- Threaded core of a coffee grinder's grind dial. The grinding shaft hangs from it, and turning it raises or lowers the shaft.
- Datum: its lower face, z = 0, which rests on a flat steel head, double-D in shape, 15.6 mm by 11.6 mm.
- Shaft: M8 × 1, with two flats 5.9 mm apart cut through the thread.
- A toothed lock is clamped down on the top face, which must be at z = 8.
- A plastic dial will be moulded round the insert from z = 1 upward. The mould needs a clean round to shut on below that.
- Loads: the shaft's pull, up to 18 N from a spring plus the beans' thrust, and the fingers' twist through the dial.
- At most 16 mm across. Coffee dust; turned by hand at each change of grind.
- 50,000 a year.

Wear and grip settle this piece. The thread turns under load at every change of grind, and the shaft's flats leave only part of each thread to bear. I therefore use steel along the full 8 mm, which gives eight turns of thread. Stainless 303 machines freely and stands the kitchen, and the shape is a plain turned ring, tapped through.

The outside is 13 mm across. A groove in the middle, 2 mm wide and 11.6 mm across, fills with plastic and stops the dial from sliding off endwise. The land above it is knurled, so that the dial cannot turn on the insert. The land below stays smooth, so the mould can shut on it.

The outer edges are broken by 0.3 mm. Both end faces are flat, so the hub head and the lock bear on steel.

The model, in CadQuery:

```python
"""Dial insert."""

import cadquery as cq

THREAD_D = 8
INSERT_D = 13
INSERT_H = 8
GROOVE_D = 11.6
GROOVE_W = 2
EDGE_BREAK = 0.3

low = (INSERT_H - GROOVE_W) / 2

# knurled on the upper land; the mould shuts on the lower
insert = (
    cq.Workplane("XY")
    .circle(INSERT_D / 2)
    .extrude(INSERT_H)
    .faces("<Z or >Z")
    .edges()
    .chamfer(EDGE_BREAK)
)
groove = (
    cq.Workplane("XY", origin=(0, 0, low))
    .circle(INSERT_D / 2 + 1)
    .circle(GROOVE_D / 2)
    .extrude(GROOVE_W)
)
bore = cq.Workplane("XY").circle(THREAD_D / 2).extrude(INSERT_H)

result = insert.cut(groove).cut(bore)
```
